At the top of a TV cabinet's back, out of sight, one member joins the rear posts. It holds down the solid-wood top, the back panel and two anti-tip straps. The cabinet sells on price.

From the cabinet's centreline, front face and the ground:
- Post faces 673 mm either side; mortises 20 high, 18 wide, 31 deep, centred at height 693, depth 425.
- Top's underside at 712. Its 4.8 mm screws, with 15 mm washers, stand at 337 and 617 either side, depth 425. Through the year they shift up to 4.3 mm front to back.
- Partitions stop at depth 394 above height 674; below that they run on under this member to the back panel.
- Back panel's inner face at 456. Its 3 mm screws reach 16 mm further in, at 0, 210, 420 and 630 either side, height 693.
- Strap screws, 4.8 mm, reach 31 mm in at 525 either side, height 693. Straps are rated 450 N each.
- Load on the top, television included: 500 N.

Make 100 yearly.

The top's movement decides the main feature. Each of its four screws passes through a slot 14 mm long and 6.5 wide, running front to back. A 4.8 mm screw set in the middle can travel 4.6 mm either way, more than the 4.3 mm expected, and its 15 mm washer still bridges the slot. Round holes here would hold the top rigid and could split it.

The rail is pine, 38 mm high and 62 deep, filling the space between partitions and back panel. Pine is cheap and holds screws in its side grain. Its end tenons are 19.8 mm high, 17.8 thick and 30 long.

The rear face has seven pilots, 2 mm across and 18 deep, for the back panel, and two of 3.2 × 33 mm for the straps. The strap pilots are deeper because those screws must hold when the cabinet starts to tip. They stand well clear of the slots. All of it is sawing, routing and drilling.

The model, in FreeCAD:

```python
"""Upper rear rail.

The origin is the rail's centre: on the cabinet's centreline, at depth 425
and height 693. +y points to the rear, +z up.
"""

import FreeCAD as App
import Part
from FreeCAD import Vector

WIDTH = 1460
POST, RAIL, FRAME = 57, 38, 70  # wide face, narrow face and depth of the frame's stock
BAY = 448
BACK_PLY = 4
FIT = 0.2
MORTISE = 18
SHOULDER = 9
TENON = 30
TOP_PITCH = 280  # the screws stand over the cupboards, where a driver has room
TOP_SLOT = (14, 6.5)
TOP_PILOT = (3.2, 33)
SCREW_PILOT = (2, 18)
STRAP_PITCH = 1050
SPAN = WIDTH - 2 * POST
REAR_RAIL = FRAME - 2 * BACK_PLY
DOOR_X = (SPAN + BAY) / 4 + POST / 2


def row(count, pitch, middle=0):
    return [middle + (n - (count - 1) / 2) * pitch for n in range(count)]


STRAP_X = row(2, STRAP_PITCH)
TOP_SCREW_X = row(2, TOP_PITCH, -DOOR_X) + row(2, TOP_PITCH, DOOR_X)
BACK_SCREW_X = row(7, 210)


def centred_box(x, y, z):
    return Part.makeBox(x, y, z, Vector(-x / 2, -y / 2, -z / 2))


def tenoned(length, deep, face, tenon):
    """A frame member along x with a four-shouldered tenon at each end."""
    tongue = centred_box(
        length + 2 * tenon, MORTISE - FIT, face - 2 * SHOULDER - FIT
    )
    return centred_box(length, deep, face).fuse(tongue)


def pilots(diameter, depth, xs):
    """Pilot holes running in from the rear face."""
    return [
        Part.makeCylinder(
            diameter / 2, depth, Vector(x, REAR_RAIL / 2, 0), Vector(0, -1, 0)
        )
        for x in xs
    ]


def slot(length, width, x):
    """A round-ended slot along y, right through the rail."""
    r = width / 2
    h = (length - width) / 2
    z = -RAIL
    a, b = Vector(x + r, -h, z), Vector(x + r, h, z)
    c, d = Vector(x - r, h, z), Vector(x - r, -h, z)
    outline = Part.Wire(
        [
            Part.LineSegment(a, b).toShape(),
            Part.Arc(b, Vector(x, h + r, z), c).toShape(),
            Part.LineSegment(c, d).toShape(),
            Part.Arc(d, Vector(x, -h - r, z), a).toShape(),
        ]
    )
    return Part.Face(outline).extrude(Vector(0, 0, 2 * RAIL))


slots = [slot(*TOP_SLOT, x) for x in TOP_SCREW_X]

result = tenoned(SPAN, REAR_RAIL, RAIL, TENON).cut(
    pilots(*SCREW_PILOT, BACK_SCREW_X) + pilots(*TOP_PILOT, STRAP_X) + slots
)
Part.show(result)
```
